- Drives the fingers of a prosthetic hand: it stands on a cord drum and pulls a flat rod.
- Datum: the drum's back face.
- Drum: aluminium, 4.9 mm thick here, with a 4 mm hole. A spring turns behind it, so nothing may come through.
- Rod: hardened steel plate, 2 mm thick, with a 5 mm eye; it runs 0.2 mm off the datum and must not slip off.
- Another link passes 3.9 mm above the datum.
- Load: up to 360 N across the pin, at the rod.
- Motion: the rod swings on the pin at each opening, 300 times a day. Greased.
- The part is fitted last, through the rod's eye, and is not removed in service.
- One per hand; 1,000 a year.

Wear decides the material: 360 N on an eye 5 mm wide and 2 mm thick is 36 MPa, in a joint that swings at every opening. The pin is turned from 42CrMo4, hardened, and ground on both diameters.

It goes through the eye into the drum, so the seat is the thinner end. At 4.02 mm it is a 0.02 mm press fit in the 4 mm hole. It is 4.7 mm long and ends 0.2 mm short of the spring's side. The shoulder of the 4.95 mm journal stops it on the drum's face, which sets the rod's room without a gauge.

The journal is 2.3 mm long, so the 2 mm rod turns freely. A 7 mm head, 0.8 mm thick, keeps the rod on and ends 3.1 mm above the drum, clear of the link. The rod pulls only 1.2 mm from the drum's face, so bending at the seat is about 70 MPa.

The part in build123d (millimetres):

```python
"""Crank pin. Pressed through the rod's eye into the drum, up to its shoulder; its head keeps the rod on.
The drum's back face, the datum, is at z = DRUM_FAR (6.4), and z points from the drum toward the head."""

from build123d import *

LEAD = 0.3                             # default lead-in chamfer of steps(); the pin gives its own, 0.3 at the seat and 0.2 at the head
LINK_T = 2
ROD_Y = 6.6
POST_D = 5
LINK_POST_COLLAR = 7
LINK_PIN_HEAD_T = 0.8
DRUM_FAR = 6.4
CRANK_SEAT = 4
CRANK_SEAT_L = 4.7


def half_section(points):
    """The (radius, z) half section of a turned piece. A third number makes the edge that ends there an arc of that radius."""
    with BuildSketch(Plane.XZ) as sketch:
        with BuildLine():
            for a, b in zip(points, points[1:] + points[:1]):
                RadiusArc(a[:2], b[:2], b[2]) if len(b) > 2 else Line(a[:2], b)
        make_face()
    return sketch.sketch


def steps(z, *lands, lead=(LEAD, LEAD), ramp=0):
    """The outside of a stepped shaft from z upward, by (diameter, z where it ends), with a lead-in at each end."""
    points = []
    for d, end in lands:
        points, z = points + [(d / 2, z + ramp * bool(points)), (d / 2, end)], end
    (r0, z0), (r1, z1) = points[0], points[-1]
    return [(r0 - lead[0], z0), (r0, z0 + lead[0]), *points[1:-1], (r1, z1 - lead[1]), (r1 - lead[1], z1)]


def on_axis(profile):
    return half_section([(0, profile[0][1]), *profile, (0, profile[-1][1])])


ROD_PIN_HEAD_Y = ROD_Y + LINK_T + 0.1
CRANK_PIN_OUTSIDE = steps(DRUM_FAR - CRANK_SEAT_L, (CRANK_SEAT + 0.02, DRUM_FAR), (POST_D - 0.05, ROD_PIN_HEAD_Y), (LINK_POST_COLLAR, ROD_PIN_HEAD_Y + LINK_PIN_HEAD_T), lead=(0.3, 0.2))

with BuildPart() as pin:
    revolve(on_axis(CRANK_PIN_OUTSIDE), Axis.Z)

result = pin.part
```
